- One of two sloping tail panels on an FPV plane. It steadies pitch and yaw and steers both.
- Measure from the middle of the root piece's tongue, at the side of the tail boom.
- The root piece has a cheek 1.2 mm thick, from 57 mm ahead to 43 mm aft. Its tang runs level for 11.7 mm, then rises at 35°.
- A 3 mm carbon rod, 196 mm long, starts 13 mm outboard and 3 mm aft. It follows the slope and leans 20° forward.
- A fin of 0.8 mm sheet stands under the panel, 57 mm up the slope.
- A 2 mm thick horn caps the inner end of the steering flap, which moves 22° each way.
- Panel area at least 0.02 m².
- Air load 9 N, centred 92 mm up the slope, at 100 km/h.
- Sun, dew and knocks in grass; 6,000 a year.

Nine newtons on a panel far behind the wing calls for low mass first, so this is bead foam, steamed round the rod and the root piece. No glue joint is then needed between foam and carbon.

The chord runs from 147.5 mm to 67.5 mm over 211 mm of slope, which gives 0.0227 m². The rod carries the bending: about 0.64 N·m where it leaves the root piece, or some 240 MPa in 3 mm of carbon. The panel is about 14 mm thick at the root, enough to bury the root piece's sleeve.

The flap is cut off by V grooves that leave a 1 mm web. Its hinge sweeps forward by 21°, so the flap narrows with the panel. The gap at the inner end is 3.2 mm, which takes the horn and leaves 1.2 mm free. A slot underneath takes the fin's tab. The trailing edge is 3.1 mm thick.

CAD program (FreeCAD, mm):

```python
"""Tail right.

The left panel is drawn in airframe coordinates: x out to the left, y aft from the nose, z up.
It is then mirrored and moved to the brief's datum, tilted to suit the hinge grooves.
So the result does not lie level: -x points outboard and up at 51 degrees, and z mostly aft, but also inboard and up.
"""

import math
import FreeCAD as App
import Part
from FreeCAD import Vector

FOAM_DRAFT = 2
DRAFT = 1
GLUE = 0.1  # bond line
TAIL_ANGLE, TAIL_BEND_X, TAIL_SPAN = 35, 29.5, 211
TAIL_ROOT, TAIL_TIP = (638, 785.5, 6.7), (616.5, 684, 3.4)  # leading y, trailing y, half thickness
TAIL_FOIL = [(0.01, 0.28, 0.28), (0.04, 0.54, 0.54), (0.1, 0.78, 0.78), (0.2, 0.95, 0.95), (0.33, 1, 1),
             (0.5, 0.84, 0.84), (0.68, 0.56, 0.56), (0.85, 0.26, 0.26), (1, 0, 0)]
TAIL_EDGE = 3.1  # thickness of the trailing edge
TAIL_SEAT = ((636, 22.6), (777.5, 13.9), 8.1)  # y and x of its ends on the boom, half thickness there
TAIL_BEND = [(24.5, 0, 0, -0.5, -2.5, 0.7), (29.5, 0.8, 17.5, 0, -1, 0.3)]  # x, z, lean; added to the root's leading y, trailing y, half thickness
TAIL_STRAIGHT_S = 5
HINGE_WEB, HINGE_LAND, FLAP_GAP = 1, 1.2, 1.6
GROOVE_STEEP, GROOVE_FLAT = 25, 52  # the two walls of a hinge groove, from upright
RUDDER_SLOTS = (2, 58, 15)
HORN_T = 2
RUDDER_S, RUDDER_Y, RUDDER_SWEEP = (11.5, 153), 743, 21
RUDDER_GAP = 1.2
RUDDER_FLANGE = (6, 751, 770, 3.4, 1.6)  # width, from y, to y, half gap at each end
TAIL_GROOVES = [((24.5, 754), (143, 707.5), -1.6), ((5, 667), (17, 665.5), -5.5)]  # under the flap and under the root: s and y of both ends, n of the floor
TAIL_GROOVE = 1.2
CHEEK_Y, CHEEK_T = (657, 757), 1.2
BASE_Y, BASE_TONGUE = 714, (24, 3.6, 5.5)  # width, thickness, inner end x
TAIL_SPAR_D, TAIL_SPAR_ENDS = 3, ((2, 717, 0), (186, 649, 0))
TANG_T, TANG_KEYS, TANG_KEY = (3, 2), [(8, 705.5), (16.5, 703.5), (19, 720)], 3  # level and sloping part; s and y of the holes that key the foam
SPAR_SLEEVE = (6, 3.1, 22)  # outside, bore, depth
TAIL_SPAR_PROPS = (0.15, 0.55, 0.95)  # shares of its length
FIN_S = 57
FIN_T = 0.8
FIN_SEAT_N = -3
FIN = [(640, FIN_SEAT_N), (705, -64), (726, -64), (713.5, FIN_SEAT_N)]  # y, n
FIN_TAB = (654, 684, 1)

X, Y, Z = Vector(1, 0, 0), Vector(0, 1, 0), Vector(0, 0, 1)
XY = App.Placement()
XZ = App.Placement(Vector(), App.Rotation(X, 90))  # normal -y
YZ = App.Placement(Vector(), App.Rotation(Vector(1, 1, 1), 120))  # normal +x


def mix(a, b, share):
    return tuple(p + (q - p) * share for p, q in zip(a, b))


def foil(place, lead, trail, height, depth, edge=TAIL_EDGE):
    """An aerofoil; place turns (y, height) into a point."""
    def point(share, off):
        return place(lead + (trail - lead) * share, off)

    upper = [point(c, height * u + edge / 2 * c) for c, u, _ in TAIL_FOIL]
    lower = [point(c, -depth * d - edge / 2 * c) for c, _, d in TAIL_FOIL]
    steps = [c ** 0.5 for c, _, _ in TAIL_FOIL]
    skin = Part.BSplineCurve()
    skin.interpolate(Points=upper[::-1] + [point(0, 0)] + lower,
                     Parameters=[1 - s for s in steps[::-1]] + [1.0] + [1 + s for s in steps])
    return Part.Wire([skin.toShape(), Part.makeLine(lower[-1], upper[-1])])


def on_panel(s, y, n=0):
    return PANEL.multVec(Vector(s, y, n))


def seat_x(y):
    (y0, x0), (y1, x1), _ = TAIL_SEAT
    return x0 + (x1 - x0) * (y - y0) / (y1 - y0)


def seat_foil(out, grow=0):
    """The tail's root aerofoil, a distance out from its seat on the boom."""
    (y0, _), (y1, _), half = TAIL_SEAT
    return foil(lambda y, z: Vector(seat_x(y) + out, y, z), y0 - grow, y1 + grow, half + grow, half + grow, TAIL_EDGE + 2 * grow)


def panel_foil(s):
    lead, trail, half = mix(TAIL_ROOT, TAIL_TIP, s / TAIL_SPAN)
    return foil(lambda y, n: on_panel(s, y, n), lead, trail, half, half)


def tail_blade():
    """A short level stub, a smooth bend, and the straight panel."""
    lead, trail, half = TAIL_ROOT

    def bend(x, z, lean, fore, aft, thick):
        a = math.radians(lean)
        return foil(lambda y, n: Vector(x - n * math.sin(a), y, z + n * math.cos(a)), lead + fore, trail + aft, half + thick, half + thick)

    start, middle, end = *(bend(*b) for b in TAIL_BEND), panel_foil(TAIL_STRAIGHT_S)
    stub = Part.makeLoft([seat_foil(0), start], True, True)
    panel = Part.makeLoft([end, panel_foil(TAIL_SPAN)], True, True)
    return stub.fuse(Part.makeLoft([start, middle, end], True, False, False, 8)).fuse(panel)


def rect(a0, a1, b0, b1):
    return [(a0, b0), (a1, b0), (a1, b1), (a0, b1)]


def offset(plane, distance):
    """The plane moved along its normal."""
    return plane * App.Placement(Vector(0, 0, distance), App.Rotation())


def inset(points, distance):
    """A counterclockwise polygon with all its sides moved inwards."""
    corners = [Vector(x, y, 0) for x, y in points]
    normals = [Z.cross(b - a).normalize() for a, b in zip(corners, corners[1:] + corners[:1])]
    moved = [p + (m + n) * (distance / (1 + m.dot(n))) for p, m, n in zip(corners, normals[-1:] + normals[:-1], normals)]
    return [(p.x, p.y) for p in moved]


def prism(plane, points, amount, taper=0, both=False):
    """A block on a plane; with a taper it narrows away from the plane, whichever way it goes."""
    def outline(points, height):
        corners = [plane.multVec(Vector(x, y, height)) for x, y in points]
        return Part.makePolygon(corners + corners[:1])

    if taper:
        end = inset(points, abs(amount) * math.tan(math.radians(taper)))
        return Part.makeLoft([outline(points, 0), outline(end, amount)], True, True)
    start = -amount if both else 0
    return Part.Face(outline(points, start)).extrude(plane.Rotation.multVec(Vector(0, 0, amount - start)))


def cone(at, way, d, length, taper=DRAFT):
    """A drafted pin that is d across at its foot."""
    if not taper:
        return Part.makeCylinder(d / 2, length, at, way)
    return Part.makeCone(d / 2, d / 2 - length * math.tan(math.radians(taper)), length, at, way)


PANEL = App.Placement(Vector(TAIL_BEND_X, 0, 0), App.Rotation(Y, -TAIL_ANGLE))
PANEL_OUT, PANEL_UP = PANEL.Rotation.multVec(X), PANEL.Rotation.multVec(Z)
RUDDER = PANEL * App.Placement(Vector(RUDDER_S[0], RUDDER_Y, 0), App.Rotation(Z, -RUDDER_SWEEP))
GROOVE_LEAN = math.radians(GROOVE_FLAT - 1)
FLAP_AFT = RUDDER.Rotation.multVec(Y) * math.cos(GROOVE_LEAN) - PANEL_UP * math.sin(GROOVE_LEAN)
FLAP_OUT = (PANEL_OUT + PANEL_UP * (math.sin(math.radians(RUDDER_SWEEP)) / math.tan(GROOVE_LEAN))).normalize()
FLAP_UP = FLAP_OUT.cross(FLAP_AFT)
TAIL_FRAME = App.Placement(App.Matrix(FLAP_OUT.x, FLAP_AFT.x, FLAP_UP.x, seat_x(BASE_Y),
                                      FLAP_OUT.y, FLAP_AFT.y, FLAP_UP.y, BASE_Y,
                                      FLAP_OUT.z, FLAP_AFT.z, FLAP_UP.z, 0,
                                      0, 0, 0, 1))


def hinge_grooves(x0, x1):
    """The grooves above and below a hinge web along X; the upper one's rear wall and the lower one's front wall are the flat ones."""
    steep, flat = (10 * math.tan(math.radians(a)) for a in (GROOVE_STEEP, GROOVE_FLAT))
    land, web = HINGE_LAND / 2, HINGE_WEB / 2
    groove = [(-land, web), (land + 0.4, web), (land + 0.4 + flat, web + 10), (-land - steep, web + 10)]
    return [prism(offset(YZ, x0), [(way * y, way * z) for y, z in groove], x1 - x0) for way in (1, -1)]


def hinge_slots(span, number, pitch, length):
    middles = (span / 2 + (k - (number - 1) / 2) * pitch for k in range(number))
    return [prism(XY, rect(at - length / 2, at + length / 2, -0.55, 0.55), 2, both=True) for at in middles]


TAIL_SPAR_FROM, TAIL_SPAR_TO = (on_panel(*p) for p in TAIL_SPAR_ENDS)
TAIL_SPAR_WAY = (TAIL_SPAR_TO - TAIL_SPAR_FROM).normalize()
CHEEK_MIDDLE = App.Placement(Vector(seat_x(BASE_Y) + CHEEK_T / 2, BASE_Y, 0), App.Rotation(Z, Vector(1, seat_x(0) - seat_x(1), 0)))
SLEEVE_MOUTH = App.Placement(TAIL_SPAR_FROM + TAIL_SPAR_WAY * SPAR_SLEEVE[2], App.Rotation(Z, TAIL_SPAR_WAY))


def rudder_cuts():
    """Hinge grooves, end gaps, the seats of horn and fin, and the marks of the props that hold the spar in the mould."""
    s0, s1 = RUDDER_S[0] - HORN_T - RUDDER_GAP, RUDDER_S[1] + FLAP_GAP + 0.5
    slope = math.tan(math.radians(RUDDER_SWEEP))
    span = (RUDDER_S[1] - RUDDER_S[0]) * math.hypot(1, slope)
    strip = prism(PANEL, rect(s0, s1, 640, 800), 15, both=True)
    grooves = [groove.transformed(RUDDER.toMatrix()).common(strip) for groove in hinge_grooves(-15, span + 15)]
    front = lambda s: (s, RUDDER_Y - (s - RUDDER_S[0]) * slope - 0.5)
    gaps = [prism(PANEL, [front(a), front(b), (b, 800), (a, 800)], 15, both=True) for a, b in ((s0, RUDDER_S[0]), (RUDDER_S[1], s1))]
    width, y0, y1, n0, n1 = RUDDER_FLANGE
    across = PANEL * YZ
    seats = [prism(offset(across, RUDDER_S[0] - 1), [(y0, way * n0), (y1, way * n1), (y1, way * 9), (y0, way * 9)], width + 1) for way in (1, -1)]
    fin = [(FIN[0][0] - 0.2, -12), (FIN[0][0] - 0.2, FIN_SEAT_N), (FIN_TAB[0] - 0.2, FIN_SEAT_N), (FIN_TAB[0] - 0.2, FIN_TAB[2]),
           (FIN_TAB[1] + 0.2, FIN_TAB[2]), (FIN_TAB[1] + 0.2, FIN_SEAT_N), (FIN[-1][0] + 0.2, FIN_SEAT_N), (FIN[-1][0] + 2, -12)]
    props = [cone(on_panel(*mix(*TAIL_SPAR_ENDS, at)) - PANEL_UP * 0.5, PANEL_UP * -1, 1.8, 9, -FOAM_DRAFT) for at in TAIL_SPAR_PROPS]
    lines = [prism(offset(PANEL, floor), [(sa, ya - TAIL_GROOVE / 2), (sb, yb - TAIL_GROOVE / 2), (sb, yb + TAIL_GROOVE / 2), (sa, ya + TAIL_GROOVE / 2)], -4, -FOAM_DRAFT)
             for (sa, ya), (sb, yb), floor in TAIL_GROOVES]
    return [*grooves, *gaps, *seats, *props, *lines, *(slot.transformed(RUDDER.toMatrix()) for slot in hinge_slots(span, *RUDDER_SLOTS)),
            prism(offset(across, FIN_S), fin, FIN_T / 2 + GLUE / 2, both=True)]


def cheek_block():
    y0, y1 = CHEEK_Y
    half = prism(XY, [(seat_x(y0), y0), (seat_x(y0) + CHEEK_T, y0), (seat_x(y1) + CHEEK_T, y1), (seat_x(y1), y1)], 15, 0.6)
    return half.fuse(half.mirror(Vector(), Z))


def root_tang():
    """The tail root's tang, which follows the panel's bend inside the foam and ends in a sleeve for the spar."""
    (level, slope), half, lean = (t / 2 for t in TANG_T), BASE_TONGUE[0] / 2 - 0.1, math.radians(TAIL_ANGLE)
    across, _, depth = SPAR_SLEEVE

    def corner(n):
        return TAIL_BEND_X + (math.copysign(level, n) * math.cos(lean) - n) / math.sin(lean), math.copysign(level, n)

    start, (top, bottom) = seat_x(BASE_Y + half), (on_panel(2 * depth, 0, n) for n in (slope, -slope))
    side = [(start, -level), corner(-slope), (bottom.x, bottom.z), (top.x, top.z), corner(slope), (start, level)]
    tang = prism(offset(XZ, -BASE_Y), side, half, both=True)
    tang = tang.fuse(cone(TAIL_SPAR_FROM, TAIL_SPAR_WAY, across, 2 * depth, 0))
    tang = tang.fuse(Part.makeSphere(across / 2 - 0.05, TAIL_SPAR_FROM))
    tang = tang.cut(prism(SLEEVE_MOUTH, rect(-100, 100, -100, 100), 100))
    tang = tang.cut(prism(CHEEK_MIDDLE, rect(-100, 100, -100, 100), -100))
    for s, y in TANG_KEYS:
        tang = tang.cut(cone(on_panel(s, y) + Vector(0, 0, 5), Vector(0, 0, -1), TANG_KEY + 0.2, 10))
    return tang.removeSplitter()


def tail_form():
    """The left tail panel in airframe coordinates, before spar and tang take their room."""
    y0, y1 = CHEEK_Y
    tail = tail_blade().cut(cheek_block())
    tail = tail.cut(prism(XY, [(seat_x(y0) - 3, y0), (seat_x(y0) + CHEEK_T / 2, y0), (seat_x(y1) + CHEEK_T / 2, y1), (seat_x(y1) - 3, y1)], 15, both=True))
    for cut in rudder_cuts():
        tail = tail.cut(cut)
    return tail


def make_tail_left():
    tail = tail_form().cut(root_tang())
    tail = tail.cut(cone(TAIL_SPAR_FROM, TAIL_SPAR_WAY, TAIL_SPAR_D, (TAIL_SPAR_TO - TAIL_SPAR_FROM).Length, 0))
    return tail.removeSplitter()


piece = make_tail_left()

other = piece.mirror(TAIL_FRAME.Base, FLAP_OUT)

result = other.transformed(TAIL_FRAME.inverse().toMatrix())
Part.show(result)
```
